Two gripper fingers slide in opposite directions along this guide, which closes the front of the gripper's body; distances run forward from that joint and sideways from the centre. Each finger's base is 5.8 mm wide, has its back 2.8 mm forward, reaches 17.4 mm sideways when open, and rolls on two rows of 1.5 mm balls centred 4.5 forward and 3.0 either side of the middle plane, with up to 36 N through the thickness at its tip, 19.2 forward. Behind, the body offers M1.6 threads at ±4.5 along the travel and ±6.05 through the thickness, and 2.5 mm dowels 2 mm proud at 0 and ±5.7; a piston rod and lever forks reach 1.3 mm past the joint, and lever necks up to 2.3 mm thick swing through at 7.5 ±2 mm. We need 3,000 a year for clean indoor use, within the body's 16.4 mm thickness.

The tip load puts 36 x 14.7 = 0.53 N m on the balls, so the tracks must be hard. I mill the guide from 420 stainless, harden it to 55 HRC and grind the seat and tracks.

Open fingers span 34.8 mm, which gives a length of 35. The channel is 6.2 wide with its floor at 2.6, so each base has 0.2 mm clear at its sides and back. The tracks are gothic arches of 0.81 mm radius, close to the ball's 0.75, to spread the contact. A 90 degree cone at each end leads the balls in.

Bolt heads sink into 3.2 mm seats, which leave 0.45 mm to the track's relief and 0.5 mm to the outer face. Two 8 x 3 windows pass the lever necks. A pocket 1.6 deep in the seat clears the rod and forks by 0.3 and leaves a 1 mm floor.

The model, in OpenSCAD:

```openscad
// Guide. x = 0 is the joint with the body and forward is -x; y runs sideways along the travel, z through the thickness.

$fn = 96;
eps = 0.01;

PIVOT_Y = 7.5;
LEAD_IN = 0.3;
REAMER_ROOM = 0.6;  // blind holes are drilled so much deeper than they are reamed or tapped
BOLT_Y = 4.5;
BOLT_Z = 6.05;
BOLT_HOLE_D = 1.8;
BOLT_SEAT_D = 3.2;
BOLT_SEAT_DEPTH = 1.7;
DOWEL_Z = 5.7;
DOWEL_IN_GUIDE = 2.3;
DOWEL_SLIP_D = 2.52;
GUIDE_H = 6;
GUIDE_L = 35;
GUIDE_T = 16.3;
GUIDE_R = 0.5;
GUIDE_EDGE = 0.3;
CHANNEL_W = 6.2;
CHANNEL_FLOOR = 2.6;
WINDOW_L = 8;  // the levers pass through
WINDOW_W = 3;
RELIEF_L = 11;  // room for the rod's tip and the forks
RELIEF_W = 6.6;
RELIEF_DEPTH = 1.6;
RELIEF_R = 1.6;
BALL_D = 1.5;
TRACK_X = -4.5;
TRACK_Z = 3;
BALL_GAUGE_STEP = 0.001;
BALL_PRELOAD = BALL_GAUGE_STEP / 2;  // each finger takes the first gauge that leaves its measured tracks no play
TRACK_R = 0.54 * BALL_D;  // 2400 MPa on the worst ball at the rated roll moment
TRACK_SHIFT = (TRACK_R - (BALL_D - BALL_PRELOAD) / 2) / sqrt(2);  // each flank's centre lies so far beyond the ball's, both ways
TRACK_RELIEF_W = 0.5;  // from the balls' centre
TRACK_RELIEF_DEPTH = 1;
TRACK_MOUTH_R = BALL_D / 2 + LEAD_IN;  // a 90 degree cone at each end leads the balls in
DRILL_POINT = 140;

// Height of a drill's point.
function point_of(d) = d / 2 / tan(DRILL_POINT / 2);

module rounded_rectangle(l, w, r) {
    offset(r = r) square([l - 2 * r, w - 2 * r], center = true);
}

module slot(l, w) {
    hull()
        for (side = [-1, 1])
            translate([side * (l - w) / 2, 0]) circle(d = w);
}

// Stands an outline of (y, z) up across x, from x = low to x = high.
module across_x(low, high) {
    translate([low, 0, 0])
        rotate([90, 0, 90])
            linear_extrude(high - low) children();
}

// A chamfered hole down from z = 0: d wide to depth, then the drill's point.
module blind_hole(d, depth, mouth = LEAD_IN) {
    rotate_extrude()
        polygon([
            [0, eps],
            [d / 2 + mouth + eps, eps],
            [d / 2, -mouth],
            [d / 2, -depth],
            [0, -depth - point_of(d)]
        ]);
}

module blank() {
    hull() {
        across_x(-GUIDE_H, 0)
            rounded_rectangle(GUIDE_L - 2 * GUIDE_EDGE, GUIDE_T - 2 * GUIDE_EDGE, GUIDE_R - GUIDE_EDGE);
        across_x(-GUIDE_H + GUIDE_EDGE, -GUIDE_EDGE)
            rounded_rectangle(GUIDE_L, GUIDE_T, GUIDE_R);
    }
}

module arch() {
    intersection() {
        translate([TRACK_SHIFT, -TRACK_SHIFT]) circle(TRACK_R);
        translate([-TRACK_SHIFT, -TRACK_SHIFT]) circle(TRACK_R);
    }
    translate([-TRACK_RELIEF_W / 2, 0]) square([TRACK_RELIEF_W, TRACK_RELIEF_DEPTH]);
}

// Both ball tracks in the guide's walls.
module tracks() {
    rotate([90, 0, 0])
        linear_extrude(GUIDE_L + 2 * eps, center = true)
            for (up = [1, -1])
                translate([TRACK_X, up * TRACK_Z])
                    rotate(up == -1 ? 180 : 0) arch();
}

module ball_lead_in() {
    translate([0, 0, -TRACK_MOUTH_R])
        cylinder(h = TRACK_MOUTH_R + eps, r1 = 0, r2 = TRACK_MOUTH_R + eps);
}

// Both tracks' ends in each end face, where the balls are led in.
module track_mouths() {
    for (out = [1, -1], up = [1, -1])
        translate([TRACK_X, out * GUIDE_L / 2, up * TRACK_Z])
            rotate([-90 * out, 0, 0]) ball_lead_in();
}

module bolt_hole() {
    translate([0, 0, -eps]) {
        cylinder(h = GUIDE_H + 2 * eps, d = BOLT_HOLE_D);
        cylinder(h = BOLT_SEAT_DEPTH + eps, d = BOLT_SEAT_D);
    }
}

difference() {
    blank();

    across_x(-GUIDE_H - eps, -CHANNEL_FLOOR)
        square([GUIDE_L + 2 * eps, CHANNEL_W], center = true);
    tracks();
    track_mouths();

    across_x(-CHANNEL_FLOOR - eps, eps)
        for (side = [1, -1])
            translate([side * PIVOT_Y, 0]) slot(WINDOW_L, WINDOW_W);
    across_x(-RELIEF_DEPTH, eps)
        rounded_rectangle(RELIEF_L, RELIEF_W, RELIEF_R);

    for (a = [1, -1], b = [1, -1])
        translate([-GUIDE_H, a * BOLT_Y, b * BOLT_Z])
            rotate([0, 90, 0]) bolt_hole();
    for (side = [1, -1])
        translate([0, 0, side * DOWEL_Z])
            rotate([0, 90, 0]) blind_hole(DOWEL_SLIP_D, DOWEL_IN_GUIDE + REAMER_ROOM);
}
```
